Please design the cover that shuts the back of a two-port SFP cage. It goes on from behind once the connector is in, and then backs that connector while modules are pushed home, at up to 18 N each.

Positions are in millimetres: x from the cage's rear face forwards, z from the roof's outside toward the board, y from the centre.
- Cage: 14.5 wide; sides and roof end at x 0.55. Keys 1.8 wide reach back to x 0.05, at z 12.5 on each side and y 0 on the roof.
- Ramped catches on the cage: 1.5 wide, 0.32 proud, free ends at x 3.39; at z 5.6 and 18.5 on each side, and at y 0 on the roof.
- Connector's back: x 0.3.
- Board: face at z 25.25; plated 1.05 holes at x 0.125, y -4, 0 and 4.

It must shield, yet pass cooling air through holes of 3 mm at most. We need 300,000 a year.

A flat back with three flanges overlaps the cage's edges and covers the seams along them. Nickel silver, 0.25 thick, is springy enough to snap on and grounds without plating. It comes from a progressive die.

Five windows, 1.9 wide, drop over the catches with about 0.04 of play and take the connector's push of 36 N. The back's inner face is at x 0.25, so the connector moves 0.05 before it meets the cover, and about 0.09 in all before the catches stop them both. Slots of 2.0 through the folds take the cage's keys, which locate the cover up, down and sideways.

The flanges are mitred and their corners left open, so the three folds do not meet. Three pins on the board edge have slotted eyes about 1.27 wide, which close in the 1.05 holes. Eight vents of 2.0 pass a little air; the connector stands close behind them.

The model, in CadQuery:

```python
"""Rear cover."""

from math import sin, sqrt, tan
import cadquery as cq

T, R = 0.25, 0.3                        # shield sheet, and its inner radius for folds along the grain
FOLD = R + T
EDGE_R = 0.12
PLAY = 0.05
HEIGHT = 25.0
PORT_W = 14.0
HALF = PORT_W / 2 + T
MIDDLE = HEIGHT / 2
BOARD = HEIGHT + T                      # pin shoulders and housing seat on the host board here
KEY_SLOT = 2.0
FOLD_SLOT = 0.4                         # how far a slot through a fold reaches in from the flange's inner face
VENT_D = 2.0
VENT_STEP = 4.0
REAR_VENTS = [(y, z) for z in (3.3, 12.3, 21.3) for y in (-VENT_STEP, VENT_STEP)] + [(0, 8.1), (0, 16.6)]
REAR_PIN_YS = (-4.0, 0, 4.0)
SHOULDER_W = 1.7
PIN = [(SHOULDER_W / 2, 0, EDGE_R), (0.32, 0, EDGE_R), (0.83, 1.25, 2.0), (0.25, 2.4, 0.3), (0.25, 2.9, 0.15)]
PIN_EYE = [(0, 0.25, 0.1), (0.4, 1.25, 1.6), (0, 2.25, 0.1), (-0.4, 1.25, 1.6)]
CATCH_L = 1.3
WINDOW_W, WINDOW_L, WINDOW_PLAY = 1.9, 1.6, 0.03
REAR_CATCH_X, REAR_CATCH_ZS = 2.1, (5.6, 18.5)
COVER_L, MITRE = 4.7, 2.6


def rounded(outline):
    """The wire along an outline, with its corners rounded."""
    points, corners = [cq.Vector(*corner[:2]) for corner in outline], []
    for i, (point, (_, _, *radius)) in enumerate(zip(points, outline)):
        if radius:
            back, on = ((other - point).normalized() for other in (points[i - 1], points[(i + 1) % len(points)]))
            half, r = back.getAngle(on) / 2, radius[0]
            middle = point + (back + on).normalized() * (r / sin(half) - r)
            corners.append([point + back * (r / tan(half)), middle, point + on * (r / tan(half))])
        else:
            corners.append([point])
    edges = []
    for corner, following in zip(corners, corners[1:] + corners[:1]):
        if len(corner) == 3:
            edges.append(cq.Edge.makeThreePointArc(*corner))
        edges.append(cq.Edge.makeLine(corner[-1], following[0]))
    return cq.Wire.assembleEdges(edges)


def moved(outline, du=0, dv=0, su=1, sv=1):
    """An outline, mirrored by su and sv and then shifted."""
    return [(du + su * u, dv + sv * v, *radius) for u, v, *radius in outline]


def box(u0, u1, v0, v1, *radius):
    return [(u0, v0, *radius), (u1, v0, *radius), (u1, v1, *radius), (u0, v1, *radius)]


def pin(u, edge):
    """A press-fit pin on an edge that runs along u."""
    half = [(SHOULDER_W / 2, edge - BOARD, 0.1), *PIN]
    return moved(half, u, BOARD, su=-1) + moved(half, u, BOARD)[::-1]


def fold(plane, origin, length):
    """A square fold around the origin, on its low side in both directions of the plane."""
    c = sqrt(0.5)
    return (
        cq.Workplane(plane, origin=origin)
        .moveTo(-FOLD, 0)
        .threePointArc((-FOLD * c, -FOLD * c), (0, -FOLD))
        .lineTo(0, -R)
        .threePointArc((-R * c, -R * c), (-R, 0))
        .close()
        .extrude(length)
    )


WINDOW = box(CATCH_L + WINDOW_PLAY - WINDOW_L, CATCH_L + WINDOW_PLAY, -WINDOW_W / 2, WINDOW_W / 2, EDGE_R)
COVER_TOP = [corner for y in REAR_PIN_YS for corner in pin(y, HEIGHT)]
COVER_SIDE = [(FOLD, FOLD), (COVER_L, FOLD + MITRE, EDGE_R), (COVER_L, HEIGHT, EDGE_R), (FOLD, HEIGHT)]
COVER_ROOF = [(FOLD, HALF - FOLD), (COVER_L, HALF - FOLD - MITRE, EDGE_R)]

# Side flanges
side_sketch = (
    cq.Sketch()
    .face(rounded(COVER_SIDE))
    .push([(REAR_CATCH_X, z) for z in REAR_CATCH_ZS])
    .face(rounded(WINDOW), mode="s")
)
side = (
    cq.Workplane("XZ", origin=(0, -HALF, 0))
    .placeSketch(side_sketch)
    .extrude(T)
    .union(fold("XY", (FOLD, R - HALF, FOLD), HEIGHT - FOLD))
)

# Roof flange
roof_sketch = (
    cq.Sketch()
    .face(rounded(COVER_ROOF + moved(COVER_ROOF, sv=-1)[::-1]))
    .face(rounded(moved(WINDOW, REAR_CATCH_X)), mode="s")
)
roof = (
    cq.Workplane("XY", origin=(0, 0, -T))
    .placeSketch(roof_sketch)
    .extrude(T)
    .union(fold("XZ", (FOLD, HALF - FOLD, R), 2 * (HALF - FOLD)))
)

# Back, with its pins and vents
corner = [(HALF - R, HEIGHT), (HALF - R, FOLD), (HALF - FOLD, FOLD, EDGE_R), (HALF - FOLD, R)]
back_sketch = (
    cq.Sketch()
    .face(rounded(COVER_TOP + corner + moved(corner, su=-1)[::-1]))
    .push(REAR_VENTS)
    .circle(VENT_D / 2, mode="s")
    .push([(y, BOARD) for y in REAR_PIN_YS])
    .face(rounded(PIN_EYE), mode="s")
)
back = cq.Workplane("YZ").placeSketch(back_sketch).extrude(T)

cover = back.union(roof).union(side).union(side.mirror("XZ"))

# Slots through the folds, for the shell's keys
side_slots = (
    cq.Workplane("YZ")
    .pushPoints([(-HALF, MIDDLE), (HALF, MIDDLE)])
    .rect(2 * FOLD_SLOT, KEY_SLOT)
    .extrude(FOLD + PLAY)
)
roof_slot = cq.Workplane("YZ").rect(KEY_SLOT, 2 * FOLD_SLOT).extrude(FOLD + PLAY)

result = cover.cut(side_slots).cut(roof_slot)
```
